Please design the lid for a round plastic resin tank on a dispensing cart. It keeps concrete dust out and is lifted off by hand for each filling.

Take the tank's axis and the top of its rim as datum. The mouth is 332 mm across outside and 324 mm inside, and straight for 20 mm down. Below that the tank narrows to 326 mm. A steel deck surrounds it 65 mm below the rim. Inside, a wire handle ends 27 mm below the rim. An identical tank stands 362 mm away, centre to centre, and a toolbox wall is 180 mm from the axis.

The pump draws 1.6 litres a minute, and air must get in to replace it. The lid meets polyurea, epoxy, polyurethane and xylene. With two tanks on a cart, that makes 400 a year.

Air and dust pull in opposite directions, so the lid simply rests on the rim, without a gasket, and a deep loose skirt shields the joint. The skirt hangs 38 mm below the rim, which leaves 27 mm above the deck for fingers. Its gap round the mouth is 1.7 mm at the top and 2.1 mm where the straight part ends, 20 mm down. At the skirt's lower edge, where the tank is narrower, it is 5.5 mm. The taper also lets the part leave its mould.

HDPE stands the resins and the brief contact with xylene. At 400 a year, rotational moulding needs only a simple mould. It asks for an even wall, here 4 mm, and a rounded outer corner, 6 mm. The open side is trimmed afterwards.

The outside diameter is 345 mm, which leaves 17 mm to the next lid and 7.5 mm to the toolbox.

A flat disc this wide would be floppy, so it dips 10 mm inside the rim and rises again to the middle, 27 mm above the wire handle.

The part in CadQuery (millimetres):

```python
"""Tank lid. Rests on the tank's rim at z = 0; its loose skirt lets air in."""

from math import radians, tan
import cadquery as cq

TANK_WALL = 4
MOUTH_R = 166
LID_PLAY, LID_RIM = 2.5, -38
LID_R = MOUTH_R + LID_PLAY + TANK_WALL
DISH_R, DISH_H = 148, 10
ROTO_R = 6
LID_TAPER = 0.8


def lid_form(inset, rim):
    """The lid's skin, or its inside, down to a height."""
    top = TANK_WALL - inset
    ease = inset * tan(radians(45 / 2))
    return (
        cq.Workplane("XZ")
        .polyline([
            (0, rim), (LID_R - inset, rim), (LID_R - LID_TAPER - inset, top), (DISH_R + ease, top),
            (DISH_R + ease - DISH_H, top - DISH_H), (0, top),
        ])
        .close()
        .revolve(360, (0, 0), (0, 1))
        .edges(">Z")
        .edges(cq.selectors.RadiusNthSelector(-1))
        .fillet(ROTO_R - inset)
    )


result = lid_form(0, LID_RIM).cut(lid_form(TANK_WALL, LID_RIM))
```
